Each channel of an eight-channel pipette displaces 100 µl of air with 12.5 mm of stroke, and the volume must hold within 1 %. The moving part hangs by its upper end in a T-slot of a drive bar: 3.43 mm wide at the lip, 5.65 mm wide behind it, and 2.1 mm high inside, where a 3 x 1 mm O-ring under the part's head must be squeezed to 0.8 mm to take up play. Distances run down from the top of that squeezed ring. A rubber lip moulded to 2.8 mm bore seals at 26.6 mm, or at 28.1 mm when the bar is at its highest, and must never be left. The cylinder beyond is 3.4 mm wide and ends at 45.7 mm; the full travel is 15.5 mm. Sample vapour, greased rubber and steam at 121 °C surround it. With eight in each pipette, 160,000 are needed a year.

100 µl over 12.5 mm asks for 8 mm², which is a diameter of 3.2 mm. An error of 0.01 mm there changes the volume by 0.6 %, so the shank is ground centreless, then polished where the seal runs. Stainless 316 stands the vapour and steam.

The head is 5.4 mm across and 1.3 mm thick, which with the 0.8 mm O-ring fills the 2.1 mm slot. Turning from bar that wide would cut away 65 % of the bar along the shank. At 160,000 a year, heading wire in one blow is cheaper, and grinding follows anyway.

The shank is 29 mm long. With the bar at its highest, the full diameter still reaches 0.2 mm past the seal's lip, and at full travel the end stays 1.2 mm short of the cylinder's end. A lead-in, 0.7 mm long and 0.3 mm deep, opens the lip without cutting it.

The model, in build123d:

```python
"""Piston. Its lower end is at z = 0; the text's distances run down from the head's underside, at z = 29."""

from build123d import *

PISTON_D = 3.2
PISTON_L = 29
PISTON_HEAD_D = 5.4
PISTON_HEAD_H = 1.3


def outline(points, plane=Plane.XY):
    clockwise = sum((b[0] - a[0]) * (b[1] + a[1]) for a, b in zip(points, [*points[1:], points[0]])) > 0
    with BuildSketch(plane) as sketch:
        Polygon(*(points[::-1] if clockwise else points), align=None)
    return sketch.sketch


def turned(points, mode=Mode.ADD):
    """Revolves (radius, z) about z."""
    return revolve(outline(points, Plane.XZ), Axis.Z, mode=mode)


def piston_profile(stock=0):
    r, head, top = PISTON_D / 2 + stock, PISTON_HEAD_D / 2, PISTON_L + PISTON_HEAD_H
    return [(0, 0), (1.3, 0), (r, 0.7 * (r - 1.3) / 0.3), (r, PISTON_L), (head, PISTON_L), (head, top - 0.2), (head - 0.2, top), (0, top)]


with BuildPart() as piston:
    turned(piston_profile())

result = piston.part
```
